A resolver's stator has to be turned by hand to its electrical zero and then held there. Three of these clamps do it, each under an M4 × 12 cap screw with a 7 mm head.

Zero is the machined seat. The resolver's flange lies on it, 56 mm across and 2.5 thick; above the flange its body is 52.4 mm across. The screws stand at radius 32 and are tightened to 1.2 N·m. They need at least 6 mm of thread below the seat. The seat's pads are drafted; at the seat they are 9 mm wide and reach out to radius 41.5. The clamp must press on the flange whatever the tolerances, and must not need lining up while the fitter holds the resolver. Indoors under a sealed cover, with vibration. 36,000 a year.

A round clamp needs no lining up, and a round stepped part is what cold heading makes cheaply. It is C10C, headed in two blows, pierced and zinc plated.

The 11 mm head reaches in to radius 26.5. It laps the flange by 1.5 mm and stays 0.3 mm off the resolver's body. The 7 mm neck passes the flange's edge with 0.5 mm to spare.

The neck is 2.3 mm long against a flange of 2.5. That 0.2 mm ensures that the head always meets the flange first. Tightened, the clamp rocks until the neck's far edge meets the seat. The screw pulls about 1.2 / (0.2 × 0.004) = 1,500 N, and nearly half of it lands on the flange.

The head's top stands 5.5 mm above the seat, which leaves 6.5 mm of the screw for the thread. The bore is 4.5 mm.

CAD program (build123d, mm):

```python
"""Resolver clamp. Its head lies on the resolver's flange; tightened, it rocks down onto the far edge of its neck.

z = 0 is the head's underside, 2.5 above the seat; z grows away from the seat.
"""

from build123d import *

CLEARANCE = {4: 4.5, 5: 5.5, 6: 6.6}
RESOLVER_FLANGE_T = 2.5
CLAMP_D = 11
CLAMP_T = 3
CLAMP_NECK_D = 7
CLAMP_DROP = RESOLVER_FLANGE_T - 0.2


def rounded(corners):
    """A face through corners (x, y) or (x, y, radius)."""
    with BuildSketch() as face:
        Polygon(*[c[:2] for c in corners], align=None)
        for radius in sorted({c[2] for c in corners if len(c) > 2}):
            spots = [Vector(c[:2]) for c in corners if c[2:] == (radius,)]
            fillet([v for v in face.vertices() if any((Vector(v) - s).length < 1e-4 for s in spots)], radius)
    return face.sketch


def spun(corners, arc=360):
    """A solid of revolution about z through corners (r, z) or (r, z, radius)."""
    with BuildPart() as solid:
        with BuildSketch(Plane.XZ):
            add(rounded(corners))
        revolve(axis=Axis.Z, revolution_arc=arc)
    return solid.part


def ring(inside, outside, start, end, arc=360):
    return spun([(inside / 2, start), (outside / 2, start), (outside / 2, end), (inside / 2, end)], arc)


with BuildPart() as clamp:
    add(ring(CLEARANCE[4], CLAMP_D, 0, CLAMP_T))
    add(ring(CLEARANCE[4], CLAMP_NECK_D, -CLAMP_DROP, 0))
    fillet([edge for edge in clamp.edges().filter_by(GeomType.CIRCLE) if edge.radius > CLEARANCE[4] / 2 + 0.1], 0.2)

result = clamp.part
```
